- Carries the wrist of a small robot arm and rolls about y. Wrist axis: along x at y 210. Millimetres; z up; 500 a year.
- Rear, y 90: reducer output Ø63, six M4 on Ø50 at 0, ±45, ±135, 180°; 4 mm dowel at z -25. Cables enter centrally.
- Wrist reducer, from the left: flange Ø56 seated at x -38.5, body Ø40, six M3 on Ø49.
- Hollow wrist pivot, from the right: Ø33, flange seated at x 44, four M3 on Ø41.
- Wrist turns ±120°: Ø65 barrel reaching 60 ahead; tail sweeps radius 53.5.
- Wrist motor Ø28 x 76 lies across at y 131, z -18, face at x -36.5.
- Pressed-in stop pins: Ø6 at x -36.5, z 0, pointing rearward; Ø5 at y 231, z 0, in the right side.
- Top: four M5 air outlets, one M12 socket.
- Sides: a cover on each, seated at x ±47, three M3 at y 95.5, z 0 and y 187, z ±34. Also wrist motor's plate, two M3; two cable tie plates, two M3 each; one M4 earth screw.
- Loads: 15 N m roll, 10 N m wrist, 1 kN per pin.

The wrist needs support on both sides and a motor beside it, so this is a fork with a hollow root. At 500 a year I sand-cast it in A356 with two cores, one for the fork's gap and one for the motor room, which opens to the right for wiring.

The gap is 67 mm, 1 mm clear of the barrel on each side. Its floor lies 57 mm behind the wrist axis, 3.5 mm beyond the tail's sweep. Above and below, the floor slopes back. At 120° the barrel's front corner reaches 30 + 28 = 58 mm behind the axis, and would hit a flat floor.

A 7 mm web takes the six M4 screws. A driver reaches them through 7.5 mm holes in the fork's floor, which are plugged afterwards. Both wrist seats, the pin holes and the outlets are milled. Shallow pockets in the sides save weight and leave room for belt and cables under the side covers.

CAD program (CadQuery, mm):

```python
"""Forearm. J4 is its roll joint and J5 the wrist; J1 to J3 are the arm's joints before them."""

import math
import cadquery as cq

FOREARM_LENGTH = 210
STOCK = 2  # on cast faces that are machined
SEAM = 0.3
LEAD_IN = 0.5
PRESS = 0.02  # comes off the seat of a bearing (N7) or an m6 dowel that is pressed in
PITCH = {2.5: 0.45, 3: 0.5, 4: 0.7, 5: 0.8, 8: 1.25, 12: 1, 14: 1}
CLEAR = {2.5: 2.9, 3: 3.4, 4: 4.5, 5: 5.5, 8: 9}
HUB_T = 7
HUB_RECESS = 2
HUB_BORE = 24
PIVOT_FLOAT = 0.3  # a pivot finds its place by its bearing, and is then screwed down
J4_SEAM, BULKHEAD_Y = 88, (44, 53)
FOREARM_HALF, FORK_HALF, FORK_TIP_R, FOREARM_H = 47, 33.5, 42.5, 45.5
FOREARM_CROWN = [(0, 0), (25, 0.95), (FOREARM_HALF + STOCK, 2.7)]  # x, inset
CROTCH, CROTCH_RIM = [(141, 50), (153, 22)], 1.5
TINE_FLOOR, TINE_SEAT, FOREARM_WEB, J5_MOTOR_X, FOREARM_WALL = 40, 38.5, -30, -36.5, 4.5
FOREARM_SCREWS = [(95.5, 0), (187, 34), (187, -34)]
OUTLETS, OUTLET_Z, OUTLET_UNDER = [(-10, 102.5 + 11 * k) for k in range(4)], 43.5, 37
USER_SOCKET_AT, USER_SOCKET_Z = (-26, 112), 43.5
TINE_PAD, TINE_PAD_D = 44, 52  # carries the J5 pivot and stop pin
TINE_TIE = (44, 166)  # x and y of the tie plate
TINE_BOND, TINE_BOND_X = (165, 26), 45.5
WRIST_PIVOT_D = 33
WRIST_PIVOT_PCD = 41
PLATE_SLIDE, POST = 2, 20
BRACKET_PITCH = 14

J4_STOP_R, J4_STOP_PIN, J4_STOP_LENGTH = 36.5, 6, 20
J5_STOP_R, J5_STOP_PIN = 21, 5
J4_PIN_Y = 80
MOTOR_30_D, MOTOR_30_HUB, MOTOR_30_EAR = 28, 15, 6.5
HOLLOW_OUT_D, HOLLOW_OUT, HOLLOW_OUT_PCD = 63, 37, 50  # J4
SIZE_11_FLANGE_D, SIZE_11_BODY_D, SIZE_11_PCD = 56, 40, 49  # J5
DOWEL_D = 4
SLOT_PLAY, SLOT_SLIDE = 0.04, 0.5  # a dowel's slot is so much wider, ±0.02, and lets it shift so far each way


def polar(r, angle, about=(0, 0)):
    return about[0] + r * math.cos(math.radians(angle)), about[1] + r * math.sin(math.radians(angle))


def bolt_circle(d, count, start=0, about=(0, 0)):
    return [polar(d / 2, start + 360 * k / count, about) for k in range(count)]


LEFT = (-1, 0, 0)
RIGHT = (1, 0, 0)
BACK = (0, -1, 0)
FRONT = (0, 1, 0)
PLAN = "XY"
SIDE = "YZ"
FORE = cq.Plane((0, 0, 0), LEFT, FRONT)
CENTRE = [(0, 0)]
J5_AT = (FOREARM_LENGTH, 0)
J5_EARS = [(23, 0), (-5, 22)]
J4_HUB_Y = BULKHEAD_Y[1] + HOLLOW_OUT
J4_HUB = cq.Plane((0, J4_HUB_Y, 0), RIGHT, FRONT)
J5_MOTOR = cq.Plane((J5_MOTOR_X, *polar(81, 193, J5_AT)), (0, *polar(1, 193)), LEFT)
J5_UNIT = cq.Plane((-TINE_SEAT, *J5_AT), (0, *polar(1, 13)), RIGHT)
J4_STOP_AT = (J4_STOP_R, 0)
J5_STOP_AT = polar(J5_STOP_R, 0, J5_AT)
J5_PLATE = [(0, 0, MOTOR_30_HUB), *[(*ear, MOTOR_30_EAR) for ear in J5_EARS]]
HUB_SCREWS = [polar(HOLLOW_OUT_PCD / 2, a) for a in (0, 45, 135, 180, 225, 315)]
BRACKET_HOLES = [(0, -BRACKET_PITCH / 2), (0, BRACKET_PITCH / 2)]
FOREARM_TIE = cq.Plane((FOREARM_WEB + POST, 104, 2), FRONT, RIGHT)
FORK_TIE = cq.Plane((*TINE_TIE, 0), BACK, RIGHT)


def pilot_hole(kind, d, depth):
    """Diameter and full depth of the drill that goes before a tap or a reamer."""
    if kind == "tap":
        return d - PITCH[d], depth + 2 * PITCH[d]
    return (round(d - 0.2, 1), depth + 0.7) if kind == "ream" else (d, depth)


def drill_point(d):
    return d / 2 * math.tan(math.radians(20))


def hole_form(kind, d, depth):
    """kind: drill, tap, ream, mill (flat bottom) or seat (bored, with a lead-in). The mouth is at z = 0."""
    r = d / 2
    if kind == "mill":
        return cq.Workplane("XY", origin=(0, 0, -depth)).circle(r).extrude(depth + 0.5)
    if kind == "seat":
        profile = [(0, 0.1), (r + LEAD_IN + 0.1, 0.1), (r, -LEAD_IN), (r, -depth), (0, -depth)]
    else:
        drill, full = pilot_hole(kind, d, depth)
        step = [(drill / 2, -depth), (drill / 2, -full)] if full > depth else []
        profile = [(0, 0), (r, 0), (r, -depth), *step, (0, -full - drill_point(drill))]
    return cq.Workplane("XZ").polyline(profile).close().revolve(360, (0, 0), (0, 1))


def holes(kind, d, plane, spots, mouth, bottom):
    """Holes at spots of a plane, between two heights above it."""
    form = hole_form(kind, d, abs(mouth - bottom))
    if mouth < bottom:
        form = form.rotate((0, 0, 0), (1, 0, 0), 180)
    return (cq.Workplane(plane).workplane(offset=mouth).pushPoints(spots)
            .eachpoint(lambda loc: form.val().moved(loc), True))


def dowel_slot(seat, spot, depth):
    """The slot for a dowel that only clocks: it points at the pilot that centres the piece."""
    angle = math.degrees(math.atan2(spot[1], spot[0]))
    width = DOWEL_D + SLOT_PLAY
    wide = width + 2 * (LEAD_IN + 0.1)
    slot = cq.Workplane(seat).pushPoints([spot]).slot2D(2 * SLOT_SLIDE + width, width, angle).extrude(depth)
    lead_in = (cq.Workplane(seat).workplane(offset=-0.1).pushPoints([spot])
               .slot2D(2 * SLOT_SLIDE + wide, wide, angle).extrude(LEAD_IN + 0.1, taper=45))
    return slot.union(lead_in)


def hub_holes(hub, bore_to):
    """Where the forearm is bolted to the output of the hollow reducer."""
    return [holes("seat", HOLLOW_OUT_D, hub, CENTRE, -HUB_RECESS, 0),
            holes("mill", HUB_BORE, hub, CENTRE, 0, bore_to),
            holes("drill", CLEAR[4], hub, HUB_SCREWS, 0, HUB_T + 3),
            dowel_slot(hub, polar(HOLLOW_OUT_PCD / 2, 90), HUB_T + 0.5)]


FOREARM_HOLES = [
    *hub_holes(J4_HUB, HUB_T + 1),
    holes("ream", J4_STOP_PIN - PRESS, FORE, [J4_STOP_AT], J4_SEAM, J4_PIN_Y + J4_STOP_LENGTH + 2),  # vents into the hole of a cover screw
    holes("tap", 3, FOREARM_TIE, BRACKET_HOLES, -TINE_FLOOR - FOREARM_WEB - POST, 1.5 - POST),
    holes("drill", 7.5, J4_HUB, HUB_SCREWS, CROTCH[1][0] - J4_HUB_Y, CROTCH[1][0] - J4_HUB_Y - 9),
    holes("mill", SIZE_11_FLANGE_D + 2, SIDE, [J5_AT], -TINE_FLOOR - 1, -TINE_SEAT),
    holes("seat", SIZE_11_BODY_D, SIDE, [J5_AT], -TINE_SEAT, 1 - FORK_HALF),
    holes("tap", 3, J5_UNIT, bolt_circle(SIZE_11_PCD, 6), 0, 6.5),
    holes("mill", MOTOR_30_D + 3, J5_MOTOR, CENTRE, 4, -7.5),
    holes("tap", 3, J5_MOTOR, J5_EARS, 0, -8),
    holes("mill", TINE_PAD_D + 2, SIDE, [J5_AT], TINE_PAD + STOCK, TINE_PAD),
    holes("seat", WRIST_PIVOT_D + 2 * PIVOT_FLOAT, SIDE, [J5_AT], TINE_PAD, FORK_HALF - 1),
    holes("tap", 3, SIDE, bolt_circle(WRIST_PIVOT_PCD, 4, 45, J5_AT), TINE_PAD, TINE_PAD - 6.5),
    holes("ream", J5_STOP_PIN - PRESS, SIDE, [J5_STOP_AT], TINE_PAD, FORK_HALF - 1),
    holes("mill", 16, SIDE, [TINE_BOND], TINE_BOND_X + STOCK, TINE_BOND_X),
    holes("tap", 4, SIDE, [TINE_BOND], TINE_BOND_X, TINE_BOND_X - 9),
    holes("mill", 28, FORK_TIE, CENTRE, STOCK, 0),
    holes("tap", 3, FORK_TIE, BRACKET_HOLES, 0, -5.5),
    *[holes("tap", 3, SIDE, FOREARM_SCREWS, s * FOREARM_HALF, s * (FOREARM_HALF - 7)) for s in (-1, 1)],
    holes("mill", 12, PLAN, OUTLETS, FOREARM_H + 1, OUTLET_Z),
    holes("drill", CLEAR[5], PLAN, OUTLETS, OUTLET_Z, OUTLET_UNDER - 1),
    holes("mill", 22, PLAN, [USER_SOCKET_AT], FOREARM_H + 1, USER_SOCKET_Z),
    holes("tap", 12, PLAN, [USER_SOCKET_AT], USER_SOCKET_Z, USER_SOCKET_Z - 11)]


def wrap(plane, circles):
    """A taut band, anticlockwise round circles (x, y, r)."""
    normals = [math.degrees(math.atan2(v - y, u - x) - math.acos((r - s) / math.hypot(u - x, v - y)))
               for (x, y, r), (u, v, s) in zip(circles, circles[1:] + circles[:1])]
    band = cq.Workplane(plane)
    for k, (x, y, r) in enumerate(circles):
        sweep = (normals[k] - normals[k - 1]) % 360
        start, middle, end = [polar(r, normals[k - 1] + f * sweep, (x, y)) for f in (0, 0.5, 1)]
        band = band.lineTo(*start) if k else band.moveTo(*start)
        band = band.threePointArc(middle, end)
    return band.close()


def forearm_outline(x, inset, back):
    """The side view at x: round at the fork's tip, with straight flanks that widen toward the back."""
    tip_y, hub_y = J5_AT[0], J4_SEAM - 10
    r = FORK_TIP_R - inset
    lean = math.acos((FOREARM_H + 0.2 - FORK_TIP_R) / (tip_y - hub_y))
    y, z = polar(r, math.degrees(lean), J5_AT)
    back_z = (r + (tip_y - back) * math.cos(lean)) / math.sin(lean)
    return (cq.Workplane(SIDE, origin=(x, 0, 0))
            .moveTo(back, -back_z)
            .lineTo(y, -z)
            .threePointArc((tip_y + r, 0), (y, z))
            .lineTo(back, back_z)
            .close())


def crotch(shift, far, start, end):
    """What lies between the bottom of the fork, shifted, and y = far, from x = start to end."""
    (y0, z0), (y1, z1) = CROTCH
    return (cq.Workplane(SIDE, origin=(start, 0, 0))
            .polyline([(y0 + shift, z0), (y1 + shift, z1), (y1 + shift, -z1), (y0 + shift, -z0), (far, -z0), (far, z0)])
            .close()
            .extrude(end - start)
            .edges("|X").filter(lambda e: abs(e.Center().z) < z0 - 1)
            .fillet(6))


def forearm_body():
    """The crowned block, with a pocket in each side."""
    wide = FOREARM_HALF + STOCK
    crown = [forearm_outline(x, inset, J4_SEAM - STOCK - 1 + x / 50).val() for x, inset in FOREARM_CROWN]
    pocket = forearm_outline(wide, FOREARM_CROWN[2][1] + 3.5, J4_SEAM + 5).extrude(TINE_FLOOR - wide, taper=2)
    bosses = (cq.Workplane(SIDE, origin=(TINE_FLOOR, 0, 0))
              .pushPoints(FOREARM_SCREWS).circle(5).extrude(wide - TINE_FLOOR, taper=2))
    body = cq.Workplane(obj=cq.Solid.makeLoft(crown)).cut(pocket).union(bosses).mirror("YZ", union=True)

    tie = (cq.Workplane(SIDE, origin=(TINE_FLOOR, TINE_TIE[1], 0))
           .placeSketch(cq.Sketch().rect(10, 24).vertices().fillet(4))
           .extrude(TINE_TIE[0] + STOCK - TINE_FLOOR, taper=2))
    body = body.union(tie)
    for d, at, x in ((TINE_PAD_D, J5_AT, TINE_PAD), (13, TINE_BOND, TINE_BOND_X)):
        body = body.union(cq.Workplane(SIDE, origin=(TINE_FLOOR, *at)).circle(d / 2)
                          .extrude(x + STOCK - TINE_FLOOR, taper=2))
    return body


def on_rim(edge):
    """Whether an edge is one of those where the gap of the fork comes out of the crowned outside."""
    c = edge.Center()
    return abs(c.x) < FORK_HALF + 1 and c.y > CROTCH[0][0] and (abs(c.z) > 38 or c.y > FOREARM_LENGTH)


# the gap of the fork
gap = (crotch(0, 2 * FOREARM_LENGTH, -FORK_HALF, FORK_HALF)
       .edges().filter(lambda e: abs(e.Center().x) > 1 and e.Center().y < CROTCH[1][0] + 1)
       .fillet(3))
fork = forearm_body().cut(gap).edges().filter(on_rim).fillet(CROTCH_RIM)

# a fine bead along the parting at x = 0, up to the fork
bead = (forearm_outline(0, -SEAM, J4_SEAM - STOCK)
        .extrude(SEAM, both=True)
        .cut(crotch(-2 * CROTCH_RIM - 1, 2 * FOREARM_LENGTH, -1, 1)))

# the motor room, which opens to the right
room = (crotch(-FOREARM_WALL, J4_HUB_Y + HUB_T, FOREARM_WEB, TINE_FLOOR)
        .intersect(cq.Workplane("XY").box(200, 2 * FOREARM_LENGTH, 2 * OUTLET_UNDER))
        .cut(cq.Workplane(SIDE, origin=(FORK_HALF, *FOREARM_SCREWS[0])).circle(5).extrude(TINE_FLOOR - FORK_HALF)))

# the faces that are machined at the back and the sides
machined = (cq.Workplane("XY", origin=(0, J4_SEAM, 0))
            .box(2 * FOREARM_HALF, 2 * FOREARM_LENGTH - J4_SEAM, 120, centered=(True, False, True)))

plate = wrap(J5_MOTOR, [(x, y, r + PLATE_SLIDE) for x, y, r in J5_PLATE]).extrude(5)

forearm = fork.union(bead).cut(room).intersect(machined).cut(plate)
for tool in FOREARM_HOLES:
    forearm = forearm.cut(tool, clean=False)

result = forearm
```
